- Upper bar of a parallelogram that keeps a pool chair's seat upright while it is raised and lowered.
- It swings from 30° below level, with the chair at its lowest, to 70° above.
- Each end is welded to a bearing boss, 60 mm in diameter and 104 long, lying crosswise. The bosses are 770 mm apart, centre to centre.
- Pull along the bar: up to 5 kN.
- At both ends it moves in a fork that is 112 mm wide inside. The gap at each side must be too small for a finger: 8 mm or less.
- A parallel arm, 60 mm high, moves below it. The distance between their centres falls to 121 mm; leave at least 50 mm clear.
- Splashed with chlorinated water all day, and it must not hold any.
- 200 a year.

The pull alone would need only a thin strap. The fork decides the width: a 100 mm bar leaves 6 mm on each side, which shuts fingers out. A closed tube of that width is also stiff against twist when a bather leans over.

I take 100 × 50 × 2 tube in 316. Its section is 574 mm², so 5 kN gives about 9 MPa. At 50 mm high it leaves 66 mm to the arm below at the tightest point.

The tube is sawn 19 mm short of each boss centre and coped to the boss's 30 mm radius. The side walls then meet the boss along a curve, and the top and bottom walls leave a narrow groove for the weld. The bar is sealed, because drain holes wouldn't keep it dry. A 6 mm hole in the lower wall, 60 mm from each pin, doesn't empty a lowered end: the floor runs on for 38 mm from the hole's edge to the boss, and that pocket would keep about 27 ml with the chair at its lowest, and about 97 ml at the other end with the chair at its highest. So the bosses are welded on all round, while a 3 mm vent in the lower wall, 60 mm from each pin, lets the hot air out. Once the bar has cooled, both vents are welded shut; at 3 mm, a spot of weld closes each in the 2 mm wall. A dip in hot water then shows any leak by its bubbles.

The part in CadQuery (millimetres):

```python
"""Levelling link."""

import cadquery as cq

ARM_L = 770
ARM_W = 100
ARM_H = 60
LINK_H, LINK_WALL, LINK_R = 50, 2, 4
COPE_BACK = {ARM_H: 13, LINK_H: 19}  # a tube's sawn end, from the pin
VENT_D, VENT_IN = 3, 60  # open while the bosses are welded on, then welded shut
BOSS_D = 60
BOSS_L = 104

h = LINK_H
wall = LINK_WALL
r = LINK_R

length = 2 * (ARM_L / 2 - COPE_BACK[h])
bore = (
    cq.Workplane("XY")
    .box(length, ARM_W - 2 * wall, h - 2 * wall)
    .edges("|X")
    .fillet(r - wall)
)
bosses = (
    cq.Workplane("XZ")
    .pushPoints([(s * ARM_L / 2, 0) for s in (-1, 1)])
    .circle(BOSS_D / 2)
    .extrude(BOSS_L / 2, both=True)
)
vents = (
    cq.Workplane("XY", origin=(0, 0, -h / 2))
    .pushPoints([(s * (ARM_L / 2 - VENT_IN), 0) for s in (-1, 1)])
    .circle(VENT_D / 2)
    .extrude(2 * wall, both=True)
)

tube = (
    cq.Workplane("XY")
    .box(length, ARM_W, h)
    .edges("|X")
    .fillet(r)
    .cut(bore)
    .cut(bosses)
    .cut(vents)
)

result = tube
```
